A mast stands on a boat's plastic deck, and its four bolts need something to screw into from above. A nut there would be hard to reach once the deck is on.

The deck is ASA, 3.5 mm thick and flat at this point. The mast's foot is a 100 mm square plate, 6.35 mm thick, with M6 screws on an 80 mm square. They are 20 mm long, with 2 mm sealing washers under their heads. A 4 mm frame crosses below, on the mast's centreline; its notch is 106 mm wide and will be cut to your part's depth.

Worst case is the boat thrown on its side with slack guys: 70 N at 0.6 m above the deck. The space below is damp and salty. 120 boats a year, one mast each.

The part is a threaded plate, bonded under the deck before the deck goes on.

The load is 42 N m. Over bolts 80 mm apart, two in tension, each pulls with about 260 N. The thin plastic must not carry that on four small spots, so the plate matches the foot: 100 mm square. The deck is then squeezed between two equal faces. It also fits the frame's notch with 3 mm to spare at each side.

Thickness is 6.35 mm, which gives M6 a full diameter of thread. The screws reach 8.15 mm below the deck's underside, so they use all of it.

The blank is laser-cut from 5052, which resists salt air, and tapped. It is anodised with the threads masked. The corners have a 10 mm radius, so no sharp point digs into the deck. There is no central hole, because nothing passes through the mast's foot.

The model, in build123d:

```python
"""Mast backing."""

from build123d import *

SIDES = (-1, 1)  # port, starboard
HEAVY_PLATE = 6.35
MAST_FLANGE = 100
MAST_BOLTS = 80


def square(x, y):
    return [(i * x, j * y) for i in SIDES for j in SIDES]


def holes(points, d):
    """Round holes in the sketch."""
    with Locations(*points):
        Circle(d / 2, mode=Mode.SUBTRACT)


def mast_bolts(x=0):
    return [(x + i, j) for i, j in square(MAST_BOLTS / 2, MAST_BOLTS / 2)]


bolt_d = 6
middle_d = 0

with BuildPart() as plate:
    with BuildSketch():
        RectangleRounded(MAST_FLANGE, MAST_FLANGE, 10)
        holes(mast_bolts(), bolt_d)
        if middle_d:
            holes([(0, 0)], middle_d)
    extrude(amount=HEAVY_PLATE)

result = plate.part
```
